Please design the crank of a hand brace: it joins the ratchet housing to the head and carries the turning handle. Measure x along the spindle axis towards the head, from the middle of the housing's socket, and y from that axis out to the handle.

- Housing: a 12.1 mm socket along y, floor at y = 24, mouth at y = 60.
- Handle: 12.5 mm bore, centred on y = 101.6. With its end collars it needs straight crank from x = 30 to 119.
- Head: a thrust face at x = 194, then a 10 mm bore running to x = 233.5. The head must be kept from pulling off, inside a cavity 20.2 mm wide that ends at x = 241.5.
- A 4 mm detent ball and its spring, 3.6 mm across, live in the crank's end at y = 24; the spring seats at y = 34.1.

Loads are 400 N along the axis and 25 N·m about it. It sees damp and handling. We need 5,000 a year.

The thrust runs on the axis while the crank stands 101.6 mm off it, so bending governs: 400 × 101.6 / 170 mm³ = 240 MPa in a 12 mm round. The 25 N·m comes on top, as a pull of 25,000 / 101.6 = 246 N at the handle. At worst the head bears all of it, up to 159 mm from the handle's middle. That adds 39 N·m of bending, square to the thrust's 41 N·m, and 25 N·m of twist: 332 MPa of bending and 74 MPa of shear, or √(332² + 3 × 74²) = 356 MPa together. Bright drawn C45, which yields at about 500 MPa, carries that, and the rod fits the socket with a thin gap for braze.

The rod is bent first, with one 22 mm radius at all three bends so that one tool serves. This leaves about 101 mm of straight for the handle and its collars. The journal is turned afterwards, true to the axis, at 9.95 mm; the step down from 12 mm is the thrust face. A groove 8 mm in diameter and 1.05 mm wide, just beyond the head's bore, takes a standard clip, with 2.5 mm of rod left behind it. The end is chamfered to enter the bore.

A 4.1 mm hole, 10.1 mm deep, in the other end houses the detent. Nickel goes on after brazing, since the heat would spoil it.

The model, in FreeCAD:

```python
"""Bow."""

import FreeCAD as App
import Part
from FreeCAD import Vector
from math import radians, sin, sqrt, tan

PLAY = 0.05
LOOSE = 0.2
EDGE = 0.3
ROD_D, THROW, BEND_R, LEG_X, LEG_LEAN = 12, 101.6, 22, 143, 5
CUP_X = 194
FLANGE_X = 221
JOURNAL_D = 10
SPIGOT_L = 12.5
CLIP_D, CLIP_W, CLIP_LAND = 8, 1.05, 2.5  # groove for a DIN 6799 8 clip
CLIP_X = FLANGE_X + SPIGOT_L + LOOSE
BOW_END = CLIP_X + CLIP_W + CLIP_LAND
BOW_Y = 24
SELECTOR_D = 6
SELECTOR_Y = 20
NOTCH = 0.7
NOTCH_ANGLE = 120
DETENT_D, DETENT_HOLE, DETENT_SPRING_D, DETENT_WIRE, DETENT_SPRING_L = 4, 4.1, 3.6, 0.5, 8
DETENT_Y = SELECTOR_Y + (SELECTOR_D - PLAY) / 2 - NOTCH + DETENT_D / 2 / sin(radians(NOTCH_ANGLE / 2))
DETENT_SPRING_Y = DETENT_Y + sqrt(DETENT_D ** 2 - (DETENT_SPRING_D - 2 * DETENT_WIRE) ** 2) / 2
DETENT_SEAT_Y = DETENT_SPRING_Y + DETENT_SPRING_L


def rod(d, start, end):
    """A round along X."""
    return Part.makeCylinder(d / 2, end - start, Vector(start, 0, 0), Vector(1, 0, 0))


def bend(before, corner, after):
    """The arc that rounds a corner of the path."""
    u = (before - corner).normalize()
    v = (after - corner).normalize()
    half = u.getAngle(v) / 2
    reach = BEND_R / tan(half)
    middle = corner + (u + v).normalize() * (BEND_R / sin(half) - BEND_R)
    return Part.Arc(corner + u * reach, middle, corner + v * reach)


def rim(shape, centre):
    """The widest edge around a centre."""
    edges = [e for e in shape.Edges if e.CenterOfMass.isEqual(centre, 0.001)]
    return max(edges, key=lambda e: e.Length)


leg_end = LEG_X + THROW * tan(radians(LEG_LEAN))
points = [
    Vector(0, BOW_Y, 0),
    Vector(0, THROW, 0),
    Vector(LEG_X, THROW, 0),
    Vector(leg_end, 0, 0),
    Vector(CUP_X, 0, 0),
]
edges = []
start = points[0]
for before, corner, after in zip(points, points[1:], points[2:]):
    arc = bend(before, corner, after)
    edges += [Part.LineSegment(start, arc.StartPoint).toShape(), arc.toShape()]
    start = arc.EndPoint
edges.append(Part.LineSegment(start, points[-1]).toShape())
path = Part.Wire(edges)

bow_start = Vector(0, BOW_Y, 0)
along_y = Vector(0, 1, 0)
profile = Part.Wire(Part.makeCircle(ROD_D / 2, bow_start, along_y))
bow = path.makePipeShell([profile], True, False)
bow = bow.cut(Part.makeCylinder(DETENT_HOLE / 2, DETENT_SEAT_Y - BOW_Y, bow_start, along_y))  # the detent's hole
bow = (
    bow.fuse(rod(JOURNAL_D - PLAY, CUP_X, CLIP_X))
    .fuse(rod(CLIP_D, CLIP_X, CLIP_X + CLIP_W))
    .fuse(rod(JOURNAL_D - PLAY, CLIP_X + CLIP_W, BOW_END))
)
bow = bow.makeChamfer(EDGE, [rim(bow, Vector(BOW_END, 0, 0)), rim(bow, bow_start)])

result = bow
Part.show(result)
```
